- Fixed internal gear for the first stage of a robot joint's reducer.
- Datum: its front face, which rests on another steel ring. A plate clamps it from behind at 3.8 mm.
- Housing: 46.5 mm aluminium bore with four keyways, 90° apart, 5.2 mm wide with round ends that reach 27.4 mm from the axis. It's put in from the rear and may not turn or rattle.
- Three planets: 32 teeth, module 0.5, 20°, unshifted, 12.15 mm from the axis, from 0.75 to 3.75 mm.
- Torque on the ring at stall: 4.4 N m, either way.
- Greased. The shop can't grind teeth, and play matters.
- 3,000 a year.

Hardening after cutting would distort a thin ring whose teeth can't be ground. So it is made from 42CrMo4 bought already tempered: turned, milled, broached and ground on its faces. The 80 teeth run right through, as a broach needs. They leave 2.5 mm of rim behind the roots.

The front 2.3 mm is a plain 46.46 mm pilot that centres the ring in the bore. Behind it are four lugs, 1.5 mm thick and 0.04 mm wider than their keyways, so the ring can't rattle when the torque reverses. The load is small: 4,400 / (4 x 24.5) = 45 N a lug. The lugs stop 26 mm from the axis, short of the keyways' ends, so only their sides fit tightly. A 0.3 mm chamfer at the rear of the teeth leads the planets in.

The model, in CadQuery:

```python
"""Input ring."""

from math import acos, cos, degrees, hypot, pi, radians, sin, tan
import cadquery as cq

LEAD_IN = 0.3
SLIP = 0.04
MODULE, PRESSURE_ANGLE = 0.5, 20
SUN_TEETH = 16
PLANET_TEETH = 32
RING_TEETH = SUN_TEETH + 2 * PLANET_TEETH
SHIFT = 0.3  # of the ring
RING_THINNING = 0.015
ROOT_ROUND = 0.38 * MODULE
RING_TIP_D = 39.4
RING_ROOT_D = MODULE * (RING_TEETH + 2.5 + 2 * SHIFT)
OUTPUT_FACE, INPUT_FACE = 8, 3
WASHER_T = 0.2
END_PLAY = 0.05
SUN_WASHER_T = 0.5
SUN_WASHER_SUNK = 0.3
MAIN_W = 5
LIP_T = 1.4
MAIN_SETBACK = 0.1
CAGE_PLATE_T = 2.5
POST_H = OUTPUT_FACE + 2 * (WASHER_T + END_PLAY)
CARRIER_T = 2.8
LUG_BAND_D = 46.3
LUG_D = 52
LUG_ROOT_R = 1.1
INPUT_LUG_T = 1.5
INPUT_LUG_PRESS = 0.04
BORE_D = 46.5
EAR_ANGLE = 57
EAR_R = 24.8
POCKET_R = 2.6
RING_AT = LIP_T
FRONT_MAIN_AT = RING_AT + MAIN_SETBACK
CAGE_AT = FRONT_MAIN_AT + MAIN_W
REAR_MAIN_AT = CAGE_AT + POST_H
CAGE_PLATE_END = REAR_MAIN_AT + CAGE_PLATE_T
SUN_WASHER_AT = CAGE_PLATE_END - SUN_WASHER_SUNK
CARRIER_AT = SUN_WASHER_AT + SUN_WASHER_T + 2 * END_PLAY
INPUT_RING_AT = REAR_MAIN_AT + MAIN_W + MAIN_SETBACK
INPUT_PLANET_AT = CARRIER_AT + CARRIER_T + WASHER_T + END_PLAY
THRUST_PLATE_AT = INPUT_PLANET_AT + INPUT_FACE + END_PLAY
INPUT_RING_L = THRUST_PLATE_AT - INPUT_RING_AT


def polar(r, angle):
    return r * cos(radians(angle)), r * sin(radians(angle))


def turned(outline):
    """A turned piece, from its (diameter, z) corners."""
    return (
        cq.Workplane("XZ")
        .polyline([(d / 2, z) for d, z in outline])
        .close()
        .revolve(360, (0, 0, 0), (0, 1, 0))
    )


def on_circle(edge, d):
    center = edge.Center()
    return abs(hypot(center.x, center.y) - d / 2) < 1e-4


def eared(d, r, root_r, thickness, reach=EAR_R):
    """A disc with four ears of corner radius r."""
    ears = (
        cq.Workplane("XY")
        .polarArray((reach + d / 4) / 2, EAR_ANGLE, 360, 4)
        .slot2D(reach - d / 4 + 2 * r, 2 * r)
        .extrude(thickness)
    )
    return (
        cq.Workplane("XY")
        .circle(d / 2)
        .extrude(thickness)
        .union(ears)
        .edges("|Z")
        .filter(lambda e: on_circle(e, d) and abs(e.Center().y) > 1e-4)
        .fillet(root_r)
    )


def lugged(press, thickness):
    """A ring's rim with its four torque lugs, which are tight in their keyways."""
    return eared(LUG_BAND_D, POCKET_R + press / 2, LUG_ROOT_R, thickness).intersect(
        cq.Workplane("XY").circle(LUG_D / 2).extrude(thickness)
    )


def gear_section(teeth, shift, thinning, outer_d, inner_d, outer_round=0, turn=0):
    """Involute teeth between two diameters, rounded over the given height; the first is centred on the angle turn."""
    alpha, step = radians(PRESSURE_ANGLE), 360 / teeth
    pitch_r = MODULE * teeth / 2
    base_r, low, high = pitch_r * cos(alpha), inner_d / 2, outer_d / 2 - outer_round

    def involute(a):
        return tan(a) - a

    half = (MODULE * (pi / 2 + 2 * shift * tan(alpha)) - thinning) / 2 / pitch_r + involute(alpha)

    def flank_angle(r):
        return degrees(half - involute(acos(min(base_r / r, 1))))

    radii = [low + (high - low) * k / 6 for k in range(7)]
    section = cq.Workplane("XY")
    for middle in (turn + k * step for k in range(teeth)):
        rising = [polar(r, middle - flank_angle(r)) for r in radii]
        falling = [polar(r, middle + flank_angle(r)) for r in reversed(radii)]
        section = (
            section.spline(rising)
            .threePointArc(polar(outer_d / 2, middle), falling[0])
            .spline(falling)
            .threePointArc(
                polar(inner_d / 2, middle + step / 2),
                polar(low, middle + step - flank_angle(low)),
            )
        )
    return section.close()


def ring_gaps():
    """What the broach takes out of the ring."""
    return gear_section(
        RING_TEETH, SHIFT, -RING_THINNING, RING_ROOT_D, RING_TIP_D,
        outer_round=ROOT_ROUND / 2, turn=180 / RING_TEETH,
    )


PILOT_D = BORE_D - SLIP
INPUT_RING_MOUTH = [(RING_TIP_D + 2 * LEAD_IN, INPUT_RING_L), (RING_TIP_D, INPUT_RING_L - LEAD_IN)]


def toothed_ring(length, lug_t, press):
    """A pilot at the front, lugs at the rear, and teeth right through."""
    return (
        cq.Workplane("XY")
        .circle(PILOT_D / 2)
        .extrude(length - lug_t)
        .edges("<Z")
        .chamfer(LEAD_IN)
        .union(lugged(press, lug_t).translate((0, 0, length - lug_t)))
        .cut(ring_gaps().extrude(length))
    )


def mouth(outline):
    """A recess whose last cone runs out past the tips of the teeth."""
    (d0, z0), (d1, z1) = outline[-2:]
    end = z1 + (z1 - z0) / 2
    return turned([(0, outline[0][1]), *outline[:-1], (d1 + (d1 - d0) / 2, end), (0, end)])


result = toothed_ring(INPUT_RING_L, INPUT_LUG_T, INPUT_LUG_PRESS).cut(mouth(INPUT_RING_MOUTH))
```
